A tube frame above a forklift's backrest keeps tall glass racks from rocking. Two of these uprights hold it, one 180 mm either side of the centre. Datum: the top of the base plate and that plate's rear edge.

- Foot: stands on the base plate, which is 87.5 mm deep.
- A backrest rail touches the upright's back at 0 mm, from 75 to 87 mm up, and is held there.
- The backrest's top tube, 25 mm round and centred 330 mm up, touches the back at 0 mm too, but isn't welded to it.
- Frame: three horizontal tubes, 50 mm square, centred 325, 480 and 635 mm up. Their rear faces are 29.5 mm and their front faces 79.5 mm ahead of the datum edge. It weighs about 18 kg.
- The racks bear on pads in front of the frame, so the upright may not pass the tubes' front faces.
- Push per upright: 550 N rearward, 480 mm up.

We build 200 trucks a year.

The upright works on edge, so a 12 mm plate is stiff in the direction of the push. At the foot it is 79.5 mm deep: 550 N × 480 mm = 264 N m, or 21 MPa.

At 300 mm it steps back to 29.5 mm. The step is a shoulder on which the lowest tube stands, so the frame's weight doesn't hang on welds and the jig needs no height stop. The narrow part runs on behind all three tubes and is welded to each. At the step it sees 550 N × 180 mm = 99 N m, or 57 MPa even without the frame's help. S235 is enough.

The top ends at 654 mm, 6 mm below the upper tube's top face, which leaves a ledge for the weld. One laser-cut outline with a rounded top corner serves both sides.

CAD program (build123d, mm):

```python
"""Stabiliser arm. The frame stands on its shoulder, and it runs on up behind the frame.

Drawn in the truck's y and z: the base plate's top is z = 865 and its rear edge y = 192.5; +y is ahead.
In x it is drawn from 0 to 12; the two copies are moved by 174 and by -186.
"""

from build123d import *

SIDE_VIEW = Plane.YZ  # sketches in (y, z); they extrude toward +x


def both(value):
    return (-value, value)


def outline(*corners):
    """A face through corners (u, v), or (u, v, radius) where the corner is rounded."""
    with BuildSketch() as shape:
        Polygon(*[c[:2] for c in corners], align=None)
        for corner in corners:
            if len(corner) == 3 and corner[2]:
                fillet(shape.vertices().sort_by_distance((*corner[:2], 0))[0], corner[2])
    face = shape.face()
    return face if face.normal_at().Z > 0 else -face


def plate(plane, thickness, shape, *cuts):
    """A flat piece: the shape less the cuts, extruded from the plane."""
    with BuildPart() as part:
        with BuildSketch(plane):
            add(shape)
            for cut in cuts:
                add(cut, mode=Mode.SUBTRACT)
        extrude(amount=thickness)
    return part.part


PLATE = 12  # the upright's thickness
FORK_FACE = 280
SHAFT_AT = (230, 755)
SHIFTER_TOP = (850, 865)
HOOP_TUBE = (25, 2.5)
SHIFTER_BACK = SHAFT_AT[0] - 65
HOOP_Y = SHIFTER_BACK + 15
GRID_TUBE = (50, 50, 3)
GRID_ZS = (1190, 1345, 1500)
GRID_PAD_T = 8
GRID_Y = FORK_FACE - GRID_PAD_T - GRID_TUBE[0] / 2  # the pads lie in the plane of the fork faces: a load of any height goes back to the heels

back, (seat, front), shoulder, top = HOOP_Y + HOOP_TUBE[0] / 2, [GRID_Y + y for y in both(GRID_TUBE[0] / 2)], GRID_ZS[0] - GRID_TUBE[0] / 2, GRID_ZS[2] + 19
shape = outline((back, SHIFTER_TOP[1]), (front, SHIFTER_TOP[1]), (front, shoulder), (seat, shoulder), (seat, top), (back, top, 15))

result = plate(SIDE_VIEW, PLATE, shape)
```
